The encoder lead of a servo motor leaves through the side of a plastic cover. A boot seals the opening, guards the lead against sharp bending and cushions it under a clamp inside. Datum: the cover's outer face, on the lead's axis.
- Lead: 5.6 mm jacket, flexed now and then in service.
- Cover: wall 2 mm thick, with a notch 9 mm wide, round at one end and open at the cover's rim, 5.5 mm from the lead's axis. It widens by 3° a side towards the rim.
- A flat rubber gasket closes the notch at the rim.
- Clamp: 6.4 mm wide, its centre 10 mm inside the datum. It closes to a hole 6.8 mm high.
- Outside, the boot may stand up to 20 mm high.
- IP55, oil mist, up to 80 °C.
- 30,000 a year.

Since the notch is open at the rim, the boot can be a single ring of rubber that drops in sideways. Its waist has the notch's shape but is 9.4 mm wide, so it is nipped by 0.4. A 1.2 mm lip outside and a 2.4 mm collar inside, both 11.4 mm wide, hold the wall between them. All three end in one flat foot that sits on the gasket.

The bore is 5 mm and stretches over the 5.6 mm jacket, which makes the seal along the lead. Inside, a 7.4 mm tail reaches 13.5 mm in, just past the clamp. Stretched on the lead it measures 7.8 mm, so the clamp's 6.8 mm hole bites well.

Outside, a cone 12 mm high thins from 9 to 7 mm, with four ribs that shrink towards the tip. It grows softer along its length and spreads the bend. NBR stands the oil. The mould parts along the axis, round a pin that draws out first.

CAD program (build123d, mm):

```python
"""Lead boot."""

import math
from build123d import *

UP = (Align.CENTER, Align.CENTER, Align.MIN)
DOWN = (Align.CENTER, Align.CENTER, Align.MAX)
CORE_DRAFT = 3
COVER_WALL = 2
BOOT_Y, BOOT_WAIST, BOOT_LIP, BOOT_H, BOOT_D, BOOT_RIBS = 5.5, 9, 1.2, 12, 9, 4
BOOT_BORE, BOOT_COLLAR, BOOT_TAIL = 5, 2.4, (7.4, 13.5)  # stretched over the jacket


def boot_outline(width):
    with BuildSketch() as outline:
        Circle(width / 2)
        Trapezoid(width + 2 * BOOT_Y * math.tan(math.radians(CORE_DRAFT)), BOOT_Y, 90 - CORE_DRAFT, align=(Align.CENTER, Align.MAX))
        split(bisect_by=Plane.XZ.offset(BOOT_Y), keep=Keep.BOTTOM)
    return outline.sketch


with BuildPart() as boot:
    for z, width, height in ((-COVER_WALL - BOOT_COLLAR, BOOT_WAIST + 2 * BOOT_LIP, BOOT_COLLAR),
                             (-COVER_WALL, BOOT_WAIST + 0.4, COVER_WALL), (0, BOOT_WAIST + 2 * BOOT_LIP, BOOT_LIP)):
        with BuildSketch(Plane.XY.offset(z)):
            add(boot_outline(width))
        extrude(amount=height)
    Cylinder(BOOT_TAIL[0] / 2, BOOT_TAIL[1], align=DOWN)
    Cone(BOOT_D / 2, BOOT_D / 2 - 1, BOOT_H, align=UP)
    for k in range(BOOT_RIBS):
        with Locations((0, 0, BOOT_H - k * (BOOT_H - BOOT_LIP) / BOOT_RIBS)):
            Cylinder((BOOT_D + k - 1) / 2, BOOT_LIP, align=DOWN)
    Hole(BOOT_BORE / 2)

result = boot.part
```
